- Upper or lower half of a frame that carries one tank of a spraying drone, joins two arm tubes and gives a hand grip outboard.
- Datum: aircraft centre at the height of the tubes' axes; x outward through the tank. The halves meet at z = 0.
- Tubes: 40 mm carbon, on lines that cross x = 0 at y = ±57 and diverge at ±25°.
- Tank: its well fills x = 97 to 234, y = ±83. Its shoulder rests at z = 27 and reaches x = 264, y = ±114.
- Legs: four M5 bolts per tube, ±24 mm along and ±27.5 mm across from 176 mm out on its line; flange at z = -27.
- A leaf spring 22 mm wide is fixed under each side of the frame at x = 201, y = ±102.
- Loads: full tank 87 N; carrying, 210 N on the grip.
- Sun, farm chemicals. 1,200 halves a year.

Upper and lower half do mirrored work, so I make them one moulding that is turned over about the x axis. A screw boss on one side then meets a pilot hole on the other, and a single mould covers all 1,200.

Glass-filled nylon takes the clamping and the weather. The shape is an open shell with 2.5 mm walls: two rails and a cross bar, each 24 mm wide and 27 mm high, under the tank's shoulder. Six tapered ribs centre the well with 1.2 mm of play.

The sleeves are bored 39.96 mm, and near the tubes each half is cut back by 0.3 mm. The M5 leg bolts therefore squeeze the tubes before the halves can touch.

The grip is a 21 mm bar between rails 204 mm apart. With 210 N in its middle the moment is 10.7 N m. If the two half shells slide on each other, each has about 100 mm³ to bend: 5,350 / 100 = 53 MPa, roughly half of what damp glass-filled nylon bears.

CAD program (build123d, mm):

```python
"""Frame half. Upper and lower half are the same moulding, turned over."""

import math
from build123d import *

SWEEP, ROOT_Y = 25, 57  # a corner arm's angle to x, and where its line crosses the centre line
M5_CLEAR = 5.5
DRAFT, SLIGHT_DRAFT = 1, 0.7
ROOT_L = 60
FRAME_H, FRAME_WALL, FRAME_IN = 27, 2.5, 95
RAIL_Y, RAIL_W, RAIL_R, RAIL_FROM, RAIL_KNEE, CROSS_X, CROSS_W = 102, 24, 6, 108, 270, 250, 24
HANDLE_X, HANDLE_D, RAIL_END_H, RAIL_END = 304, 21, 12.5, 317
SLEEVE_D, SLEEVE_END, SLEEVE_GRIP, CLAMP_GAP, CLAMP_GAP_END = 46, 214, 39.96, 0.3, 225
LEG_R, LEG_BOLT_R, LEG_BOLT_N = 176, 24, 27.5
CUP_D, CUP_BORE, CUP_FLOOR = 14.4, 9.8, 3.5
TIE_X, TIE_CUP, TIE_BOSS, TIE_PILOT, TIE_DEPTH = 285, 8, 8, 2.9, 14
GUIDE_XS, GUIDE_Y, GUIDE_T, GUIDE_PLAY, GUIDE_LAND = (105, 178), 45, 2.4, 1.2, 15  # tapered ribs that centre the tank
TANK_IN = 96
WELL_OUT = 234
WELL_HALF = 83
WELL_R = 28
DETENT_X = 201
DETENT_SCREW_XS = (DETENT_X - 6, DETENT_X + 6)
DETENT_BOSS = 6.4
DETENT_BOSS_H = 10
DETENT_PILOT = 2.5


def tan(degrees):
    return math.tan(math.radians(degrees))


def outline(corners, plane=Plane.XY):
    """A closed outline through corners (u, v) or (u, v, radius)."""
    with BuildSketch(plane) as sketch:
        Polygon(*[c[:2] for c in corners], align=None)
        for u, v, *radius in corners:
            if radius and radius[0]:
                fillet(sketch.vertices().sort_by_distance((u, v, 0))[0], radius[0])
    return sketch.sketch


def both_sides(half):
    """The corners of one half and their mirror images in u."""
    return half + [(-u, v, *r) for u, v, *r in reversed(half)]


def disc(diameter, plane):
    with BuildSketch(plane) as sketch:
        Circle(diameter / 2)
    return sketch.sketch


def bore(diameter, start, way, depth, mode=Mode.SUBTRACT):
    """A round hole, or with Mode.ADD a round boss, in the piece that is being built."""
    extrude(disc(diameter, Plane(start, z_dir=way)), depth, dir=way, mode=mode)


def block(x0, x1, y0, y1, z0, z1, mode=Mode.ADD):
    """A square feature between limits, in the piece that is being built."""
    extrude(outline([(x0, y0), (x1, y0), (x1, y1), (x0, y1)], Plane.XY.offset(z0)), z1 - z0, dir=(0, 0, 1), mode=mode)


def peg(diameter, start, way, length, lean=-1):
    """A round boss or cored hole with draft; it narrows from its start, or with lean 1 it widens."""
    with BuildPart() as body:
        extrude(disc(diameter, Plane(start, z_dir=way)), length, dir=way, taper=-lean * SLIGHT_DRAFT)
    return body.part


def four(u, v):
    return [(u, v), (-u, v), (-u, -v), (u, -v)]


UP, DOWN, OUT, FORE, AFT = (0, 0, 1), (0, 0, -1), (1, 0, 0), (0, 1, 0), (0, -1, 0)
ALONG = Plane.YZ.location
CORNER_LINES = [Pos(0, y * ROOT_Y) * Rot(0, 0, a) for y, a in ((1, SWEEP), (1, 180 - SWEEP), (-1, 180 + SWEEP), (-1, -SWEEP))]


def arch(plane, width, height, radius, wall):
    """A frame member's section above the parting, with draft; with a wall, the room inside."""
    half, top, foot = width / 2 - wall, height - wall, -1 if wall else 0
    return outline(both_sides([(half - foot * tan(1.5), foot), (half - top * tan(1.5), top, radius - wall)]), plane)


def leg_bolts():
    """Where the bolts stand on the right-hand frame."""
    return [(line * Pos(LEG_R + r, n)).position for line in (CORNER_LINES[0], CORNER_LINES[3]) for r, n in four(LEG_BOLT_R, LEG_BOLT_N)]


def frame_body(wall=0):
    """Half of a tank frame: two rails, a cross bar, the carrying handle and a sleeve for each root tube."""
    with BuildPart() as body:
        for y in (-RAIL_Y, RAIL_Y):
            stations = [(RAIL_FROM + wall, 12), (RAIL_FROM + 22 + wall / 2, FRAME_H), (RAIL_KNEE - wall / 4, FRAME_H), (HANDLE_X - 4, RAIL_END_H), (RAIL_END - 4 - wall / 2, RAIL_END_H), (RAIL_END - wall, RAIL_R + 1)]
            loft([arch(Plane((x, y, 0), (0, 1, 0), OUT), RAIL_W, h, RAIL_R, wall) for x, h in stations], ruled=True)
        extrude(arch(Plane((CROSS_X, 0, 0), OUT, AFT), CROSS_W, FRAME_H, RAIL_R, wall), RAIL_Y, both=True)
        bore(HANDLE_D - 2 * wall, (HANDLE_X, -RAIL_Y, 0), FORE, 2 * RAIL_Y, Mode.ADD)
        for line in (CORNER_LINES[0], CORNER_LINES[3]):
            axis, diameter = Plane(line * ALONG), max(SLEEVE_D - 2 * wall, 0) if wall < FRAME_WALL else SLEEVE_GRIP
            bore(diameter, axis.origin + axis.z_dir * ROOT_L, axis.z_dir, SLEEVE_END - ROOT_L + (20 if wall else 0), Mode.ADD)
        if not wall:
            split(bisect_by=Plane.XY)
            split(bisect_by=Plane.YZ.offset(FRAME_IN))
    return body.part


def cup(diameter, at, low, high, widens):
    """A round boss or recess with draft; its diameter is that at the top."""
    with BuildPart() as cone:
        foot = diameter + widens * 2 * (high - low) * tan(DRAFT)
        with Locations((at[0], at[1], low)):
            Cone(foot / 2, diameter / 2, high - low, align=(Align.CENTER, Align.CENTER, Align.MIN))
    return cone.part


DETENT_SCREWS = [(x, y) for y in (RAIL_Y, -RAIL_Y) for x in DETENT_SCREW_XS]


def frame_room():
    with BuildPart() as room:
        add(frame_body(FRAME_WALL))
        for p in leg_bolts():
            add(cup(CUP_D, (p.X, p.Y), 0, FRAME_H, -1), mode=Mode.SUBTRACT)
        add(cup(TIE_CUP + 4.5, (TIE_X, RAIL_Y), 0, FRAME_H, -1), mode=Mode.SUBTRACT)
        add(cup(TIE_BOSS + 1, (TIE_X, -RAIL_Y), 0, FRAME_H, -1), mode=Mode.SUBTRACT)
        for at in DETENT_SCREWS:
            add(cup(DETENT_BOSS, at, FRAME_H - DETENT_BOSS_H, FRAME_H, -1), mode=Mode.SUBTRACT)
    return room.part


def tank_guides():
    def rib(plane, tip, wall):
        section = [(tip, 0), (wall + 2, 0), (wall + 2, FRAME_H - RAIL_R), (wall + 1, FRAME_H - RAIL_R), (tip + GUIDE_LAND * tan(SLIGHT_DRAFT), GUIDE_LAND)]
        with BuildPart() as wedge:
            extrude(outline(section, plane), GUIDE_T, both=True)
            flanks = both_sides([(GUIDE_T / 2, 0), (GUIDE_T / 2 - FRAME_H * tan(DRAFT), FRAME_H)])
            extrude(outline(flanks, Plane(plane.origin, -plane.z_dir, plane.x_dir)), 2 * wall, both=True, mode=Mode.INTERSECT)
        return wedge.part

    corner_x, corner_y = TANK_IN + 1 + WELL_R, WELL_HALF - WELL_R
    with BuildPart() as guides:
        add(rib(Plane.XZ.offset(-GUIDE_Y), WELL_OUT + GUIDE_PLAY, CROSS_X - CROSS_W / 2))
        for x in GUIDE_XS:
            tip = corner_y + math.sqrt((WELL_R + GUIDE_PLAY) ** 2 - max(corner_x - x - GUIDE_T / 2, 0) ** 2)
            add(rib(Plane.YZ.offset(x), tip, RAIL_Y - RAIL_W / 2))
        mirror(about=Plane.XZ)
    return guides.part


with BuildPart() as frame:
    add([frame_body(), tank_guides()])
    for p in leg_bolts():
        add(cup(CUP_D, (p.X, p.Y), 0, FRAME_H, 1))
    add(frame_room(), mode=Mode.SUBTRACT)
    block(0, CLAMP_GAP_END, -RAIL_END, RAIL_END, 0, CLAMP_GAP, Mode.SUBTRACT)  # the halves stay apart here, so that the leg bolts squeeze the tubes
    for p in leg_bolts():
        add(cup(CUP_BORE, (p.X, p.Y), CUP_FLOOR, FRAME_H, -1), mode=Mode.SUBTRACT)
        bore(M5_CLEAR, (p.X, p.Y, 0), UP, CUP_FLOOR)
    add(cup(TIE_CUP, (TIE_X, RAIL_Y), CUP_FLOOR, FRAME_H, -1), mode=Mode.SUBTRACT)
    bore(TIE_PILOT + 1, (TIE_X, RAIL_Y, 0), UP, CUP_FLOOR)
    add(peg(TIE_PILOT + 0.1, (TIE_X, -RAIL_Y, 0), UP, TIE_DEPTH), mode=Mode.SUBTRACT)
    for x, y in DETENT_SCREWS:
        add(peg(DETENT_PILOT, (x, y, FRAME_H), DOWN, DETENT_BOSS_H), mode=Mode.SUBTRACT)

result = frame.part
```
